This hub of a safety clutch takes 875 Nm from a 50.8 shaft (in mm, heights from the output end) through a 12.7 key, 4.75 proud, at 0 degrees, and pushes twenty 8 mm balls on radius 57 at 0, 20, 40, 51, 71, 82, 102, 115, 152, 164, 175, 186, 213, 239, 256, 267, 281, 310, 321 and 340 degrees, whose centres rise from 40.8 to 43 between faces at 39 and 44.5. It carries a 70 bearing under 9 kN at 13 to 29, three 5 mm pins on radius 49 from 8 degrees, a sliding 86 bore up to 55.7, 85.4 spring bores above 56, four 11.5 tabs on radius 45 from 45 degrees, stopping at 68, an M85 x 2 nut up to 90, and at 92.5, on a 0.5 gasket, a cover with a 59.9 spigot and eight M6 screws on radius 36 from 22.5 degrees. Yearly need: 400.

The balls decide the collar. It runs from 39.4 to 43.8 mm, so the ball centres stay inside it through their whole lift, while it clears the faces below and above by 0.4 and 0.7 mm. Reamed 8.03 mm holes keep the play small, and 2.9 mm of steel remains between the closest two.

I turn the hub from 42CrMo4 bar and nitride the cage and the 85.96 mm guide, where parts slide; the thread stays soft. The bearing sits on 70.02 mm, between a 78 mm shoulder and a circlip groove. At the keyway's corners that groove still leaves 3.4 mm of wall.

The keyway ends in a 60 mm recess about as deep as its floor, so a broach passes straight through. The recess also takes the cover's spigot. Four 12 mm flutes end at 68 mm and stop the tabs. Two M6 set screws in the nose, one over the key and one 90 degrees on, hold the hub endwise.

CAD program (CadQuery, mm):

```python
"""Hub."""

import cadquery as cq
from math import cos, radians, sin, sqrt

BORE = 50.8  # H7 for a 2 inch shaft
KEY_W = 12.7
KEY_H = 9.5
KEYWAY_R = sqrt(BORE**2 - KEY_W**2) / 2 + KEY_H / 2 + 0.15  # ASME B17.1, 3/16 inch deep at the sides and top clearance
SET_SCREW_Z = 5.2
SHAFT_SCREW_AT = 90
SET_HOLES = ((0, KEYWAY_R), (SHAFT_SCREW_AT, BORE / 2))  # angle, and radius at which it breaks through
EDGE = 0.5
ROOT = 0.8  # radius of the corner between collar and guide
UNDERCUT, UNDERCUT_W = 0.6, 2  # run-out for the grinding wheel, on the diameter
BEARING_ID = 70
BEARING_W = 16
BEARING_Z = 13
BEARING_TOP = BEARING_Z + BEARING_W
JOURNAL_D = BEARING_ID + 0.02
NOSE_D, HUB_SHOULDER_D = BEARING_ID - 0.2, 78
CLIP_D, CLIP_T, CLIP_GROOVE_W = 67, 2.5, 2.65  # DIN 471 for a 70 shaft
CLIP_Z = BEARING_Z - CLIP_T  # the groove's loaded flank
JOURNAL_Z = CLIP_Z + CLIP_GROOVE_W  # where the journal's lead-in starts
BALL_D = 8
BALL_R = 57
BALL_ANGLES = (0, 20, 40, 51, 71, 82, 102, 115, 152, 164, 175, 186, 213, 239, 256, 267, 281, 310, 321, 340)
HUB_TOP, RECESS_D, RECESS_Z, BORE_TOP = 92.5, 60, 79.5, 76
CAGE_D, CAGE_Z, CAGE_TOP, CAGE_HOLE = 128, 39.4, 43.8, BALL_D + 0.03  # clear of the faces below and above
PIN_N = 3
PIN_D = 5
PIN_R = 49
PIN_AT = 8
THREAD_D, PITCH, THREAD_Z = 85, 2, 74  # ISO 261 M85 x 2
RELIEF_D, RELIEF_W, THREAD_LEAD = 82, 4, 1.5
FLUTE_N, FLUTE_D, FLUTE_R, FLUTE_AT = 4, 12, 45, 45  # keyways for the tabs
WEB_ID = 86
GUIDE_D, GUIDE_TOP, GUIDE_LEAD = WEB_ID - 0.04, 56, 1.3  # nitrided and ground; the 86 bore slides on it
SHIM_Z = 68
SHIM_T = 1
LOCK_Z = SHIM_Z + SHIM_T
SCALE_N = 13
SCALE_STEP = 24
SCALE_HALF = (SCALE_N - 1) * SCALE_STEP / 2
NUT_TRAVEL = PITCH * SCALE_HALF / 360 + 0.2  # either way from the nut's middle setting, 0.2 of it in reserve
FLUTE_Z = LOCK_Z - NUT_TRAVEL  # stops the nut before it blocks the springs
SCREW_N = 8
SCREW_D = 6
SCREW_CIRCLE = 72
SCREW_AT = 22.5
SCREW_CORE = 5
SCREW_TAPPED = 12
SCREW_DRILLED = 15


def polar(r, angle):
    return r * cos(radians(angle)), r * sin(radians(angle))


def half(*section):
    """Points of a half section, given as (diameter, z)."""
    return [(d / 2, z) for d, z in section]


hub = (
    cq.Workplane("XZ")
    .polyline(half(
        (BORE + 2, 0), (NOSE_D - 2, 0), (NOSE_D, 1),
        (NOSE_D, CLIP_Z), (CLIP_D, CLIP_Z), (CLIP_D, JOURNAL_Z), (NOSE_D, JOURNAL_Z),
        (JOURNAL_D, JOURNAL_Z + EDGE), (JOURNAL_D, BEARING_TOP - UNDERCUT_W),
        (JOURNAL_D - UNDERCUT, BEARING_TOP - UNDERCUT_W), (JOURNAL_D - UNDERCUT, BEARING_TOP),
        (HUB_SHOULDER_D, BEARING_TOP), (HUB_SHOULDER_D, CAGE_Z - 2), (HUB_SHOULDER_D + 4, CAGE_Z),
        (CAGE_D, CAGE_Z), (CAGE_D, CAGE_TOP), (GUIDE_D + 2 * ROOT, CAGE_TOP),
    ))
    .tangentArcPoint((-ROOT, ROOT))
    .polyline(half(
        (GUIDE_D, GUIDE_TOP - GUIDE_LEAD), (THREAD_D, GUIDE_TOP),
        (THREAD_D, THREAD_Z - RELIEF_W), (RELIEF_D, THREAD_Z - RELIEF_W), (RELIEF_D, THREAD_Z), (THREAD_D, THREAD_Z),
        (THREAD_D, HUB_TOP - THREAD_LEAD), (THREAD_D - 2 * THREAD_LEAD, HUB_TOP),
        (RECESS_D, HUB_TOP), (RECESS_D, RECESS_Z), (BORE, BORE_TOP), (BORE, 1),
    ), includeCurrent=True)
    .close()
    .revolve(360, (0, 0, 0), (0, 1, 0))
)

cage_face = cq.Workplane("XY", origin=(0, 0, CAGE_TOP))
hub = hub.copyWorkplane(cage_face).pushPoints([polar(BALL_R, a) for a in BALL_ANGLES]).hole(CAGE_HOLE)
hub = hub.copyWorkplane(cage_face).polarArray(PIN_R, PIN_AT, 360, PIN_N).hole(PIN_D)

top_face = cq.Workplane("XY", origin=(0, 0, HUB_TOP))
for diameter, depth in ((SCREW_D, SCREW_TAPPED), (SCREW_CORE, SCREW_DRILLED)):
    hub = hub.copyWorkplane(top_face).polarArray(SCREW_CIRCLE / 2, SCREW_AT, 360, SCREW_N).hole(diameter, depth)
hub = hub.copyWorkplane(top_face).polarArray(FLUTE_R, FLUTE_AT, 360, FLUTE_N).hole(FLUTE_D, HUB_TOP - FLUTE_Z)

keyway = (
    cq.Workplane("XY")
    .box(KEYWAY_R, KEY_W, HUB_TOP, centered=(False, True, False))
    .edges("|Z")
    .fillet(EDGE)
)
hub = hub.cut(keyway)

set_hole = cq.Workplane("YZ", origin=(0, 0, SET_SCREW_Z)).circle(SCREW_D / 2).extrude(NOSE_D)
for angle, _ in SET_HOLES:
    hub = hub.cut(set_hole.rotate((0, 0, 0), (0, 0, 1), angle))

result = hub
```
